- Carries about 15 kg of electrical and pneumatic units upright in a machine's cabinet. It is wired outside and then set in place.
- Datum: bottom middle of the mounting face; sizes are across, then up.
- M4 fixings, reached from the face only: -234 and 14 at 44 and 236; 80 at 44 and 236; 150 at 88 and 192; 215 at 58 and 222; -247, -70, -15 and 195 at 273 and 447; -180 at 293 and 427; a top hat rail at -230, 0 and 230, up 600; a cable bracket at 250, up 452 and 488.
- Floor: steel deck with M6 threads at -220, 0 and 220, 26 mm behind the face.
- Top: a stay behind the plate with M4 nuts at -170, 0 and 170, up 686.
- Room: cabinet wall 80 mm behind the face. Cabinet and stay are lowered over the plate once its foot is screwed down.
- It must conduct to earth. Deck and stay are painted, so the earth wire goes to an M6 stud, a bought part welded on the face at 255, up 675. 100 a year.

The units need a flat face, 25 threads and a foot. One folded sheet gives all three: galvanised DX51D, 1.9 mm thick, laser-cut. The zinc protects it without paint, so units and earth connections meet bare metal.

The face is 550 x 700 mm, which takes in every fixing point. Flanges 42 mm deep are folded back on both sides and along the bottom. The side flanges stiffen the plate against the units' weight, and 38 mm stay free to the cabinet's wall. The bottom flange is the foot, with three 8 mm holes for M6, so that the plate can be shifted a little to meet the deck's threads. The top has no flange: there the plate lies flat on the stay, with three 5.5 mm holes.

Sheet of 1.9 mm is too thin for a useful M4 thread. The 25 fixing points are therefore 5.4 mm holes for press-in nuts, which need no hand behind the plate.

The model, in OpenSCAD:

```openscad
// Backplate.

$fn = 96;
eps = 0.01;

SHEET = 1.9;
FOLD_R = 2;
CLINCH_HOLE = 5.4;  // M4 self-clinching nuts
BACKPLATE = [550, 700];
BACKPLATE_FLANGE = 42;

BACKPLATE_FEET = [-220, 0, 220];
BACKPLATE_FOOT_Z = -26;
FOOT_HOLE = 8;

FOLD_OUT = FOLD_R + SHEET;

DIN_RAIL_V = 600;
DIN_RAIL_SCREWS = [-230, 0, 230];
CHAIN_V = 470;
CHAIN_SCREWS = [250, 36];  // across, apart
STAY_V = 686;
STAY_SCREWS = [-170, 0, 170];
STAY_HOLE = 5.5;

// middle across and up, width, height
SCREWED_UNITS = [
    [-110, 140, 278, 178],  // Bus supply
    [80, 140, 60, 178],     // Braking resistor
    [150, 140, 30, 90],     // Air valve
    [215, 140, 52, 150],    // Filter regulator
    [90, 360, 240, 160],    // Controller
    [-70, 360, 56, 160],    // Lift drive
    [-180, 360, 76, 120],   // Mains filter
    [-247, 360, 40, 160],   // Lift resistor
];

function both(size, middle = 0) = [middle - size / 2, middle + size / 2];

function arc(r, from, to, steps = 24) =
    [for (i = [0:steps]) let (a = from + (to - from) * i / steps)
        [r * cos(a), r * sin(a) - FOLD_OUT]];

// A flange folded down from the edge of the flat at x = 0. It leaves along +x, centred on y = 0.
module flange(length, depth) {
    rotate([90, 0, 0])
        linear_extrude(length, center = true)
            polygon(concat(
                [[-1, 0]],
                arc(FOLD_OUT, 90, 0),
                [[FOLD_OUT, -depth], [FOLD_R, -depth]],
                arc(FOLD_R, 0, 90),
                [[-1, -SHEET]]
            ));
}

// A sheet whose outer face is z = 0, with flanges folded down on the east, south and west.
module tray(size, depth) {
    x1 = size[0] / 2 - FOLD_OUT;
    y0 = FOLD_OUT;
    y1 = size[1];

    translate([-x1, y0, -SHEET])
        cube([2 * x1, y1 - y0, SHEET]);
    translate([x1, (y0 + y1) / 2, 0])
        flange(y1 - y0, depth);
    translate([0, y0, 0])
        rotate([0, 0, -90])
            flange(2 * x1, depth);
    translate([-x1, (y0 + y1) / 2, 0])
        rotate([0, 0, 180])
            flange(y1 - y0, depth);
}

module sheet_hole(x, y, d) {
    translate([x, y, -SHEET - eps])
        cylinder(d = d, h = SHEET + 2 * eps);
}

module unit_holes(u, v, w, h) {
    for (x = w > 100 ? both(w - 30, u) : [u], y = both(h + 14, v))
        sheet_hole(x, y, CLINCH_HOLE);
}

module backplate_holes() {
    for (unit = SCREWED_UNITS)
        unit_holes(unit[0], unit[1], unit[2], unit[3]);
    for (u = DIN_RAIL_SCREWS)
        sheet_hole(u, DIN_RAIL_V, CLINCH_HOLE);
    for (v = both(CHAIN_SCREWS[1], CHAIN_V))
        sheet_hole(CHAIN_SCREWS[0], v, CLINCH_HOLE);
    for (u = BACKPLATE_FEET)
        translate([u, SHEET + eps, BACKPLATE_FOOT_Z])
            rotate([90, 0, 0])
                cylinder(d = FOOT_HOLE, h = SHEET + 2 * eps);
    for (u = STAY_SCREWS)
        sheet_hole(u, STAY_V, STAY_HOLE);
}

difference() {
    tray(BACKPLATE, BACKPLATE_FLANGE);
    backplate_holes();
}
```
